- Upper abutment for the spring of a sprung, steered column. Datum: column axis; z from the frame below.
- It rests on four 16 mm posts that end at z = 79, at x = ±80, y = -21 and x = ±92, y = 35. Each has an M8 thread.
- The spring pushes up through a thrust bearing, 35 mm across, whose upper face is at z = 81; the bearing must be centred.
- The column's head, a ring of 45 mm outside and 37 mm inside, must be stopped at z = 79.
- An M6 rod on the axis, screwed into the spring's foot, which stands in the column, rises to z = 93. Its nut catches the spring when the plate comes off: after 1 mm with the column at its lowest, after 11 mm with the wheels on a level floor.
- A lid lies at z = 96.
- Load: up to 1300 N upwards at the middle, and 780 N sideways at a rear post when the steering hits its stop.
- Removed for service; 300 a year.

The plate bridges about 172 mm between posts with the load in the middle. Made 12 mm thick and 86 mm wide there, it bends with 1300 × 172/4 = 56 N·m, about 35 MPa even with the bearing's seat cut out. It also holds the posts' upper ends when the steering strikes a stop.

The outline is drawn tight round four 15 mm radii at the posts and laser-cut from S235. A 35.5 mm seat, 2 mm deep, is milled in the underside and centres the bearing. It is smaller than the column's 37 mm bore, so the head meets an unbroken flat ring when it stops.

A 12 mm hole lets the rod rise through. The plate's top is at z = 91, only 5 mm below the lid, so M8 cap heads would not fit; the screws are countersunk instead. Zinc plating leaves the seat free of paint.

Before the screws are undone, the lift must be run down and the vehicle raised and propped with its drive wheels hanging free, so that the rod's nut catches the spring after 1 mm. With the wheels on the floor the spring would push the plate up 11 mm, but M8 × 20 screws reach only 8 mm into the posts: the plate would jump as they let go.

CAD program (CadQuery, mm):

```python
"""Top plate. The column's axis is at x = y = 0; z = 0 is the plate's underside, 79 above the frame."""

import cadquery as cq

LUG_W = 16
BUFFER_D = 26
STOP_POSTS, FRONT_POSTS = [(x, -(LUG_W + BUFFER_D) / 2) for x in (-80, 80)], [(-92, 35), (92, 35)]
TOP_T = 12
TOP_RECESS = 2
THRUST = (20, 35, 10)  # 51104
THRUST_SEAT = THRUST[1] + 0.5
TIE_HOLE = 12
CLEAR = {3: 3.4, 4: 4.5, 5: 5.5, 6: 6.6, 8: 9, 10: 11}  # ISO 273
SUNK_HEAD = 2.24  # ISO 10642, times the thread

# seats the thrust bearing's housing washer
recess = cq.Workplane("XY").circle(THRUST_SEAT / 2).extrude(TOP_RECESS)

plate = (
    cq.Workplane("XY")
    .polyline(STOP_POSTS + FRONT_POSTS[::-1])
    .close()
    .offset2D(15)
    .extrude(TOP_T)
    .faces(">Z")
    .workplane(origin=(0, 0, TOP_T))
    .pushPoints(STOP_POSTS + FRONT_POSTS)
    .cskHole(CLEAR[8], 8 * SUNK_HEAD, 90)
    .cut(recess)
    .faces(">Z")
    .workplane(origin=(0, 0, TOP_T))
    .hole(TIE_HOLE)
)

result = plate
```
